A lifting actuator hangs through the roof of a robot's hitch, and its upper eye has to be held above that roof. Two of these do it, one on each side; 60 a year.

The datum is where the actuator's axis meets the roof's top. The eye is 72 mm up and takes an 8 mm pin along x, with 48.6 mm between head and clip. Below the eye, from 20 to 55 mm up, the gear case is 40 mm wide in x, and reaches from 20 mm in front of the axis to 60 mm behind it. The roof is a 12 mm aluminium plate with a 35 mm hole round the axis, and M5 threads at x ±43, y ±11. A junction box begins 31 mm in front of the axis.

Lifting pulls the eye down with up to 1,800 N at the actuator's peak. If the hooks are lowered onto an obstacle, the eye is pushed up instead. The place is splashed, and the pin turns slightly in use.

Each side needs a leg that passes the gear case and a foot that reaches the threads. An angle of 3 mm stainless sheet, cut by laser and bent once, does both. The pin's hole is reamed to 8 mm and stays bare, since paint would wear off there.

The leg's inner face is 21 mm from the axis, 1 mm clear of the gear case. Two legs of 3 mm then measure 48 mm over their outsides, which leaves the pin 0.6 mm of play. The leg is 84 mm high, 12 mm above the eye. The foot points outward to x 53, with two 5.5 mm holes. A width of 40 mm leaves 11 mm to the junction box.

Lifting presses the legs onto the roof: 900 N each on 8 × 3 mm of hole is 38 MPa. An upward push is worse. From the screw head's edge to the middle of the leg's sheet it bends the foot with 900 N × 16 mm over 60 mm³, about 240 MPa, and 304 begins to yield at about 210. The actuator's current has to be limited when lowering, so that it pushes with 1,000 N at most: 500 N on each leg then makes about 130 MPa.

The part in CadQuery (millimetres):

```python
"""Actuator bracket. Stands on the hitch's roof, with x = 0 on the actuator's axis."""

import cadquery as cq

BRACKET_T = 3
HITCH_TOP = 285
LIFT_EYE_Z = 202
ACTUATOR_L = 155
PIN_D = 8
HOOD_W, HOOD_GAP, HOOD_FOOT, HOOD_SCREW_X, HOOD_SCREW_PITCH = 40, 42, 32, 43, 22
CLEAR = {3: 3.4, 4: 4.5, 5: 5.5, 6: 6.6, 8: 9, 10: 11}  # ISO 273 medium
SIDES = (1, -1)

HOOD_EYE = LIFT_EYE_Z + ACTUATOR_L - HITCH_TOP

back = HOOD_GAP / 2
top = HOOD_EYE + 12
bend_in = 4
bend_out = bend_in + BRACKET_T

bracket = (
    cq.Workplane("XZ")
    .moveTo(back, top)
    .lineTo(back, bend_out)
    .tangentArcPoint((bend_out, -bend_out))
    .lineTo(back + HOOD_FOOT, 0)
    .lineTo(back + HOOD_FOOT, BRACKET_T)
    .lineTo(back + bend_out, BRACKET_T)
    .tangentArcPoint((-bend_in, bend_in))
    .lineTo(back + BRACKET_T, top)
    .close()
    .extrude(HOOD_W / 2, both=True)
    .edges("(|X and >Z) or (|Z and >X)")
    .fillet(5)
)

pin = cq.Workplane("YZ", origin=(0, 0, HOOD_EYE)).circle(PIN_D / 2).extrude(HOOD_GAP)
screws = (
    cq.Workplane("XY")
    .pushPoints([(HOOD_SCREW_X, s * HOOD_SCREW_PITCH / 2) for s in SIDES])
    .circle(CLEAR[5] / 2)
    .extrude(BRACKET_T)
)

result = bracket.cut(pin).cut(screws)
```
